Three fork sensors watch a carriage on a linear axis, and the builder must be able to shift them along the travel. Design what holds them on the body's side. y from the idle end, z from the bed, distance out from the body's side.

Sensors are centred at y = 66, 482 and 510, z = 31.5. Each has two M3 holes, 19 apart along the travel, and its slot lies 6.7 from its mounting face. The carriage's blade runs 13.7 out. It hangs from a step that passes at z = 48.5.

The body's wall has M4 threads at z = 41.5, y = 76, 216, 356 and 496. Below z = 17.5 a groove must stay free for toe clamps. The motor is drawn back to y = 543 for service.

Each lead, 3 thick, leaves under its sensor, 17 out and at z = 28. The one at y = 66 has to travel the whole length without sagging into the clamps. 600 a year.

Sensors that shift along a line want a continuous slot, and a long lead wants a trough. One extruded section gives both: 6063-T6, sawn to 480 mm, drilled in a jig and anodised.

The T-slot is centred at 31.5 mm. Its 3.4 mm mouth passes M3 screws, and the 6 mm room behind keeps 5.5 mm square nuts from turning, so a sensor is moved with one key. The slot's face stands 7 mm out, which puts the forks' centre at 7 + 6.7 = 13.7 mm, on the blade's line.

Below it an open duct, 10 mm wide inside, holds the far sensor's lead. Its underside is at 20 mm, 2.5 mm above the clamp groove.

The back is a 2 mm web that rises to 46 mm for the four M4 screws and stays 2.5 mm under the passing step. The rail runs from y = 46 to 526. That holds all three sensors and ends 17 mm short of the withdrawn motor.

The part in CadQuery (millimetres):

```python
"""Sensor rail. A T-slot for the sensors above a duct for the far one's lead.
x out from the body's side, y from the rail's own end, which lies 46 from the idle end, z from the bed."""

import math
import cadquery as cq

CLEAR = {3: 3.4, 4: 4.5, 5: 5.5, 6: 6.6}
WALL_H = 47
WALL_SCREW_Z = 41.5
SENSOR_RAIL_Y, SENSOR_RAIL_L, SENSOR_RAIL_T, SENSOR_RAIL_FACE = 46, 480, 2, 7  # it ends 17 short of the motor when that is drawn back
SENSOR_SLOT_Z, DUCT_W, DUCT_Z = 31.5, 14, (20, 26)  # all above the clamps in the side groove
SLOT_LIP, SLOT_MOUTH, SLOT_ROOM = 1.5, 3.4, 6  # T-slot for DIN 562 M3 square nuts
SENSOR_RAIL_SCREWS = [(SENSOR_RAIL_Y + 30 + 140 * k, WALL_SCREW_Z) for k in range(4)]


def extrusion(corners, length):
    """A bar along y whose section runs through corners (x, z) or (x, z, radius)."""
    bar = cq.Workplane("XZ").polyline([c[:2] for c in corners]).close().extrude(-length)
    for r in sorted({c[2] for c in corners if len(c) > 2}):
        places = [c[:2] for c in corners if c[2:] == (r,)]
        bar = (
            bar.edges("|Y")
            .filter(lambda e: any(math.dist(p, (e.Center().x, e.Center().z)) < 1e-4 for p in places))
            .fillet(r)
        )
    return bar


def sensor_rail_section():
    t, face, z, (low, high) = SENSOR_RAIL_T, SENSOR_RAIL_FACE, SENSOR_SLOT_Z, DUCT_Z
    jaw = [(t, SLOT_ROOM / 2 + t, 0.5), (face, SLOT_ROOM / 2 + t, 0.5), (face, SLOT_MOUTH / 2, 0.4), (face - SLOT_LIP, SLOT_MOUTH / 2),
           (face - SLOT_LIP, SLOT_ROOM / 2), (t, SLOT_ROOM / 2, 0.4)]
    return [(0, low, 0.5), (DUCT_W, low, 2.5), (DUCT_W, high, 0.8), (DUCT_W - t, high, 0.8), (DUCT_W - t, low + t, 0.5), (t, low + t, 0.5),
            *[(c[0], z - c[1], *c[2:]) for c in jaw], *[(c[0], z + c[1], *c[2:]) for c in reversed(jaw)], (t, WALL_H - 1, 0.8), (0, WALL_H - 1, 0.5)]


screw_holes = (
    cq.Workplane("YZ")
    .pushPoints([(y - SENSOR_RAIL_Y, z) for y, z in SENSOR_RAIL_SCREWS])
    .circle(CLEAR[4] / 2)
    .extrude(SENSOR_RAIL_T)
)
rail = extrusion(sensor_rail_section(), SENSOR_RAIL_L).cut(screw_holes)

result = rail
```
